Carrier for the air valves on a robot's arm head; 500 a year.

- Datum: the head is a 20 mm thick upright plate. y = 0 is its side edge, x = 0 the middle of that edge, and z = 0 its lowest thread. M6 threads lie at z = 0, 65 and 130.
- Cable chain: its fixed foot lies against the plane x = 19 from the −x side, with two M5 screws at (y, z) = (15, 178.5) and (39, 166.5). The foot reaches from y = 3 to 51 and starts at z = 152.
- Valve manifold: 96 × 84 × 44 mm, 0.6 kg, on the +x side; M4 screws at y = 69 and 155, z = 45.
- Two vacuum ejectors: 18 × 72 × 44 mm each, on the −x side; M4 screws at y = 90 and 125, z = 124 and 186.
- Nine tubes and leads pass from the valves to the other side.
- The head accelerates at about 5 m/s² along x.

Everything hangs on one upright plane beside the head, so an angle is enough: a short flange on the head's edge and a wall 168 mm long and 234 mm high. It is laser-cut from 3 mm DC01 and folded once.

The load is small. About 1 kg of valves, ejectors and lines at 5 m/s² and 115 mm from the bend gives 0.6 Nm, and the wall's own 0.9 kg at 85 mm adds 0.4 Nm. Where the flange holds the wall, over 165 mm of height, that is 1.0 × 6 / (165 × 3²) × 1000 = 4 MPa.

Valves go on one face, chain and ejectors on the other. A 28 mm hole takes the tubes and leads through a grommet.

Chain, manifold and ejectors screw into clinch nuts, so a fitter needs no spanner behind the wall. The flange has three plain 6.6 mm holes for the head's M6 threads and ends 15 mm above the last one.

CAD program (CadQuery, mm):

```python
"""Valve plate. The brief's datum lies at (-19, 70, -185) here; the axes point the same way."""

import cadquery as cq

CLEAR = {3: 3.4, 4: 4.5, 5: 5.5, 6: 6.6, 8: 9}
CLINCH_HOLE = {4: 5.4, 5: 6.4}
BRACKET_T = 3
CHAIN_H = 35
CHAIN_SCREWS = [(21.5, -12), (33.5, 12)]
RAM_X = (-137, 898)
NOSE_T = 12
HEAD_T = 20
HEAD_Y = (-72, 70)
HEAD_X = RAM_X[0] - NOSE_T - HEAD_T
LIFT_Z = 785
VALVE_PLATE_Z, VALVE_PLATE_L, VALVE_PLATE_SCREWS, VALVE_WAY, VALVE_WAY_D = (-205, 29), 168, (-185, -120, -55), (100, -92), 28
MANIFOLD, MANIFOLD_AT, EJECTOR, EJECTOR_AT = (96, 84, 44), (182, -140), (18, 72, 44), [(160, -30), (195, -30)]
LIFT_CHAIN_AT = (-157.5, 97, 800)


def span(size, middle=0):
    return middle - size / 2, middle + size / 2


VALVE_PLATE_AT = (LIFT_CHAIN_AT[0] + CHAIN_H / 2, 0, LIFT_Z)
MANIFOLD_SCREWS = [(MANIFOLD_AT[0] + y, MANIFOLD_AT[1]) for y in span(MANIFOLD[0] - 10)]
EJECTOR_SCREWS = [(y, z + v) for y, z in EJECTOR_AT for v in span(EJECTOR[1] - 10)]
LIFT_CHAIN_SCREWS = [
    (LIFT_CHAIN_AT[1] - VALVE_PLATE_AT[1] + v, LIFT_CHAIN_AT[2] - VALVE_PLATE_AT[2] - u) for u, v in CHAIN_SCREWS
]


def make_valve_plate():
    # Carries the lift chain's foot, the valves and the ejectors
    t, (z0, z1), y0, middle = BRACKET_T, VALVE_PLATE_Z, HEAD_Y[1], HEAD_X + HEAD_T / 2 - VALVE_PLATE_AT[0]

    # Folded sheet, its inside radius one thickness
    part = (
        cq.Workplane("XY", origin=(0, 0, z0))
        .moveTo(middle - HEAD_T / 2, y0)
        .lineTo(-t, y0)
        .tangentArcPoint((t, y0 + 2 * t), relative=False)
        .lineTo(t, y0 + VALVE_PLATE_L)
        .lineTo(0, y0 + VALVE_PLATE_L)
        .lineTo(0, y0 + 2 * t)
        .tangentArcPoint((-t, y0 + t), relative=False)
        .lineTo(middle - HEAD_T / 2, y0 + t)
        .close()
        .extrude(z1 - z0)
    )

    # The flange stops above its last screw
    flange_top = VALVE_PLATE_SCREWS[-1] + 15
    part = part.cut(
        cq.Workplane("XY").box(t + 30, 8, z1 - flange_top, centered=False).translate((-30, y0, flange_top))
    )

    flange_holes = (
        cq.Workplane("XZ", origin=(0, y0, 0))
        .pushPoints([(middle, z) for z in VALVE_PLATE_SCREWS])
        .circle(CLEAR[6] / 2)
        .extrude(-t)
    )
    part = part.cut(flange_holes)

    for points, d in (
        (MANIFOLD_SCREWS + EJECTOR_SCREWS, CLINCH_HOLE[4]),
        ([VALVE_WAY], VALVE_WAY_D),
        (LIFT_CHAIN_SCREWS, CLINCH_HOLE[5]),
    ):
        part = part.cut(cq.Workplane("YZ").pushPoints(points).circle(d / 2).extrude(t))
    return part


result = make_valve_plate()
```
